This upright carries one corner of the equipment in an indoor four-post rack: 1.33 kN down its length and 45 Nm of sideways bending at its foot, with 8,000 needed a year. In, back and up from the foot's outer front corner, it presents 15U of EIA-310 square holes (9.5 mm, M6 cage nuts for 1.7 to 2.7 mm sheet) from 68 up, 67.45 in and 16 back; panels begin 58.7 in, and all beyond 75 stays open. M8 bolts pass front to back 15 in, at 17, 53, 719 and 755 up; beams 25 wide run back inside its outer side at 3 to 67 and 705 to 769 up, each clamped by an M6 thread 31 back at mid-height; a base bracket blocks the space beyond 46 in up to 66 up; a top bracket lies on the face from 738 up, its lower lip turned back beyond 51 in, and closes the top at 769, its bend starting at 767.5. Power strips hang outside on 20 mm buttons with 9 mm necks, 311 apart, and below each button a cable hook is screwed to the side through a choice of 4.5 mm holes.

The cage nuts settle the sheet: 2 mm DC01 stays inside their grip after powder coating. One blank, turret punched and folded on a brake, gives lip, side, face, step and mounting flange without a weld. The squares are punched 9.65 mm so that they finish at 9.5.

The face is 50 mm wide, which leaves 8.7 mm between the step and a panel. The flange ends 74.5 mm in, so only 2.2 mm of steel remains outside each square; the standard's column and opening leave little more.

A 25 mm return lip stiffens the rear edge. It is cut away at both ends, where the beams run through. The flange starts 66.5 mm up, clear of the base bracket. That leaves an angle of about 158 mm² at a bolt hole, and 1,334 N / 158 mm² is only 8 MPa, so bending governs the section.

The side has 6 mm holes for pressed-in studs, and two keyholes, 22 mm opening into 10 mm slots.

The model, in CadQuery:

```python
"""Right post. Origin: the outer corner of its lower end; the face looks to -y."""

import cadquery as cq

T, BASE_T = 2, 3                            # cold-rolled steel, thicker in the base brackets
R = 1.5
BEND = R + T
PAST = T / 2                                # cut-outs reach this far past a bend
GAP = 0.5                                   # between folded edges and faces that must not bind
M8_HOLE = 9
UNITS, U = 15, 44.45
U_HOLES = (6.35, U / 2, U - 6.35)
SQUARE, COLUMNS, OPENING = 9.65, 465.1, 451     # the squares are 9.5 once coated
FIRST_U = 141                               # above the floor
WIDTH, HEIGHT, CASTER_H = 600, 844, 73
SETBACK = 16                                # mounting flange behind the post's face
NUT_IN, BOLT_ROWS = 13, 36                  # corner bolts: from the beam's outside, and apart
BOLT_IN = T + NUT_IN
STUD_Y = 31
SLEEVE_H = 64
BEAM_Z = (CASTER_H + BASE_T + SLEEVE_H / 2, HEIGHT - T - SLEEVE_H / 2)
BOLT_Z = [z + s * BOLT_ROWS / 2 for z in BEAM_Z for s in (-1, 1)]
POST_W, POST_D, POST_LIP = 50, 50, 25
POST_Z = CASTER_H                           # its end stands on the caster plate
POST_L = HEIGHT - BEND - POST_Z
SQUARE_Z = [FIRST_U - POST_Z + u * U + z for u in range(UNITS) for z in U_HOLES]
KEY_D, KEY_W, KEY_DROP = 22, 10, 17         # keyholes, 7U apart, for the buttons of an upright power strip
KEY_Z = [314 + i * 7 * U for i in range(2)]
HOOK_D, HOOK_DROP, HOOK_CROSS, HOOK_SQUARE = 4.5, 44, 15, 25        # holes for the screw of a cable hook
HOOK_HOLES = [(0, 0), (HOOK_CROSS, 0), (-HOOK_CROSS, 0), (0, HOOK_CROSS), (0, -HOOK_CROSS),
              *[(a * HOOK_SQUARE / 2, b * HOOK_SQUARE / 2) for a in (-1, 1) for b in (-1, 1)]]
FACE_X = WIDTH / 2 - POST_W + BEND + PAST   # inner edge of the face where the mounting flange is cut back
TOP_H = 33
HAT_H = 66
RAIL_SPAN = (HAT_H + GAP, HEIGHT - TOP_H - GAP - POST_Z)
LIP_SPAN = (BASE_T + SLEEVE_H + GAP, HEIGHT - T - SLEEVE_H - GAP - POST_Z)
SCREW_D = 6
FLANGE_X = (OPENING - WIDTH) / 2            # free edge of the mounting flange
POST_LINE = [(-POST_LIP, POST_D), (0, POST_D), (0, 0), (-POST_W, 0), (-POST_W, SETBACK), (FLANGE_X, SETBACK),
             (FLANGE_X, SETBACK + T), (T - POST_W, SETBACK + T), (T - POST_W, T), (-T, T),
             (-T, POST_D - T), (-POST_LIP, POST_D - T)]
OUTER_BENDS = [(0, POST_D), (0, 0), (-POST_W, 0), (T - POST_W, SETBACK + T)]
INNER_BENDS = [(-T, POST_D - T), (-T, T), (T - POST_W, T), (-POST_W, SETBACK)]


def at_corners(points):
    """Tells whether an upright edge stands on one of the points."""
    return lambda e: any(abs(e.Center().x - x) < 0.01 and abs(e.Center().y - y) < 0.01 for x, y in points)


def notch(x, y, z):
    """A box between two values on each axis."""
    size = [abs(b - a) for a, b in (x, y, z)]
    return cq.Workplane("XY").box(*size, centered=False).translate((min(x), min(y), min(z)))


post = (
    cq.Workplane("XY").polyline(POST_LINE).close().extrude(POST_L)
    .edges("|Z").filter(at_corners(OUTER_BENDS)).fillet(BEND)
    .edges("|Z").filter(at_corners(INNER_BENDS)).fillet(R)
)

for end, rail_end, lip_end in zip((0, POST_L), RAIL_SPAN, LIP_SPAN):
    post = post.cut(notch((FACE_X - WIDTH / 2, -WIDTH), (0, POST_D), (end, rail_end)))
    post = post.cut(notch((0, -POST_W), (POST_D - BEND - PAST, POST_D), (end, lip_end)))

squares = (
    cq.Workplane("XZ")
    .pushPoints([((COLUMNS - WIDTH) / 2, z) for z in SQUARE_Z])
    .rect(SQUARE, SQUARE)
    .extrude(-SETBACK - T)
)
bolt_holes = (
    cq.Workplane("XZ")
    .pushPoints([(-BOLT_IN, z - POST_Z) for z in BOLT_Z])
    .circle(M8_HOLE / 2)
    .extrude(-SETBACK - T)
)
post = post.cut(squares).cut(bolt_holes)

key_heads = (
    cq.Workplane("YZ")
    .pushPoints([(POST_D / 2, z) for z in KEY_Z])
    .circle(KEY_D / 2)
    .extrude(-T)
)
key_slots = (
    cq.Workplane("YZ")
    .pushPoints([(POST_D / 2, z - KEY_DROP / 2) for z in KEY_Z])
    .slot2D(KEY_DROP + KEY_W, KEY_W, 90)
    .extrude(-T)
)
hook_holes = (
    cq.Workplane("YZ")
    .pushPoints([(POST_D / 2 + a, z + b - HOOK_DROP) for z in KEY_Z for a, b in HOOK_HOLES])
    .circle(HOOK_D / 2)
    .extrude(-T)
)
stud_holes = (
    cq.Workplane("YZ")
    .pushPoints([(STUD_Y, z - POST_Z) for z in BEAM_Z])
    .circle(SCREW_D / 2)
    .extrude(-T)
)
post = post.cut(key_heads).cut(key_slots).cut(hook_holes).cut(stud_holes)

result = post
```
